Two lamps inside a drone's tail have to show outside as one green strip, so that the pilot can tell which way the aircraft points. This is the left strip, bonded into the roof.

Datum: x from the centreline, y toward the tail, z up from the ground, in mm.

- Recess: outline (14, 38.5), (18.9, 34), (18.9, 52.8), (14, 53.2), widened 0.2 all round; 0.7 deep.
- Roof there: crown z 61.4 at y 23 (R180), 60.6 at y 42.5 (R230), 59.4 at y 62 (R270).
- A chamfer of about 49° starts near x 17.5, z 60, and crosses the recess.
- Window in the recess: x 14.8 to 16.8, y 39.5 to 51, corners R0.5, through a 1.2 wall.
- Lamps: at (15.5, 42.5) and (15.5, 48), on a board whose top is at z 49.2.
- Outdoor use; 100,000 a year.

Light has to cross the wall and spread, so the strip and its light pipe are one piece of clear green polycarbonate. The mould is polished except at the pipe's lower end, which is spark-eroded matt: through a polished end the lamps would show as two dots. The matt end scatters their light. Its two ends get about 60% of the light that its middle gets, so it glows as one bar.

The outer part is 1.0 mm thick in a recess 0.7 mm deep. It stands 0.3 mm proud and can be seen from the side as well as from above. It follows the roof and folds over the chamfer.

The pipe fills the window with just under 0.1 mm of play a side and tapers downward by 0.7°. It ends at z 57, which brings it under the wall and 7.8 mm above the lamps' board. On the short way to their socket, three 0.8 mm wires between the aircraft's boards cross that gap side by side, right over the front lamp at about z 54, and keep most of its light from the pipe. The wiring's designer is asked to lead them across ahead of y 38, where 6 mm is free between the heat spreader and the roof, and then aft to their socket inboard of x 12. The pipe starts at y 39.6, so nothing then stands between it and the lamps, and it keeps its shape.

The strip's edges taper by 1°, and 0.14 to 0.19 mm is left round them in the recess for fitting. Everything draws vertically, so the mould needs no slides.

The part in build123d (millimetres):

```python
"""Left tail strip."""

import functools
import math
from build123d import *

DRAFT = 0.7
ROOF = [(-94, 53, 95), (-74.5, 58.4, 95), (-55, 61, 100), (-35.5, 61.8, 100), (-16, 62, 115),
        (3.5, 61.9, 140), (23, 61.4, 180), (42.5, 60.6, 230), (62, 59.4, 270)]  # y, height, crown radius
ROOF_CHAMFER = [(-20, 18.2, 60.7, 55), (60, 17.3, 60.0, 48)]
STRIP_PLAN = [(14, 38.5, 0.4), (18.9, 34, 0.4), (18.9, 52.8, 0.8), (14, 53.2, 0.4)]
STRIP_WINDOW, STRIP_T, STRIP_SINK = (14.8, 16.8, 39.5, 51), 1, 0.7
CUT = Mode.SUBTRACT


def tan(degrees):
    return math.tan(math.radians(degrees))


def rect(x0, x1, y0, y1, radius=0):
    (x0, x1), (y0, y1) = sorted((x0, x1)), sorted((y0, y1))
    return [(x0, y0, radius), (x1, y0, radius), (x1, y1, radius), (x0, y1, radius)]


def outline(corners, inset=0.0, z=0.0, least=0.2):
    """A closed wire through corners (x, y, radius), moved inward by inset: one number, or one for each side. No radius shrinks under least."""
    points, count = [Vector(c[0], c[1], z) for c in corners], len(corners)
    hand = math.copysign(1, sum(points[k - 1].cross(points[k]).Z for k in range(count)))
    insets = [hand * i for i in (inset if isinstance(inset, list) else [inset] * count)]
    ways = [(points[(k + 1) % count] - points[k]).normalized() for k in range(count)]
    turns = []
    for k, corner in enumerate(corners):
        a, b = ways[k - 1], ways[k]
        turn = a.cross(b).Z
        tip = points[k] + (b * insets[k - 1] - a * insets[k]) / turn
        if len(corner) < 3 or not corner[2]:
            turns.append([tip])
            continue
        radius = max(corner[2] - math.copysign(1, turn) * (insets[k - 1] + insets[k]) / 2, least)
        half = math.acos(a.dot(b)) / 2
        turns.append([tip - a * radius * math.tan(half), tip + (b - a).normalized() * radius * (1 / math.cos(half) - 1), tip + b * radius * math.tan(half)])
    edges = []
    for k, turn in enumerate(turns):
        edges += [Edge.make_three_point_arc(*turn)] if len(turn) == 3 else []
        edges.append(Edge.make_line(turn[-1], turns[(k + 1) % count][0]))
    return Wire(edges)


def prism(corners, z0, z1, inset=0.0, draft=DRAFT, on=Plane.XY):
    """An outline drawn at z0 and extruded to z1, narrowing by the draft."""
    if not draft:
        return on * Solid.extrude(Face(outline(corners, inset, z0)), (0, 0, z1 - z0))
    return on * Solid.make_loft([outline(corners, inset, z0), outline(corners, inset + abs(z1 - z0) * tan(draft), z1)], ruled=True)


def and_mirror(shape):
    return [shape, shape.mirror(Plane.YZ)]


@functools.cache
def roof(depth=0.0):
    """All that lies under the crowned roof."""
    sections, half = [], 38
    for y, top, radius in ROOF:
        top -= depth
        edge = top - radius + math.sqrt(radius**2 - half**2)
        corners = [(half, y, edge), (half, y, 0), (-half, y, 0), (-half, y, edge)]
        sections.append(Wire([Edge.make_three_point_arc(corners[-1], (0, y, top), corners[0]), *(Edge.make_line(a, b) for a, b in zip(corners, corners[1:]))]))
    return Solid.make_loft(sections)


def bevels(rows, depth):
    """What a bevel along each side of the roof takes away."""
    sections = []
    for y, x, z, slope in rows:
        z -= depth / math.cos(math.radians(slope))
        sections.append(Wire.make_polygon([(x - 9, y, z + 9 * tan(slope)), (x + 8, y, z - 8 * tan(slope)), (x + 8, y, 80), (x - 9, y, 80)]))
    return and_mirror(Solid.make_loft(sections, ruled=True))


def shoulder(depth):
    """All that lies under the roof and its left chamfer."""
    return roof(depth).cut(bevels(ROOF_CHAMFER, depth)[0])


side = 1

with BuildPart() as strip:
    add(prism(STRIP_PLAN, 55, 65, -0.1, 1) & shoulder(STRIP_SINK - STRIP_T))
    add(shoulder(STRIP_SINK), mode=CUT)
    add(prism(rect(*STRIP_WINDOW, 0.5), 61, 57, 0.06) & shoulder(STRIP_SINK - 0.3))  # light pipe
    if side < 0:
        mirror(about=Plane.YZ, mode=Mode.REPLACE)

result = strip.part
```
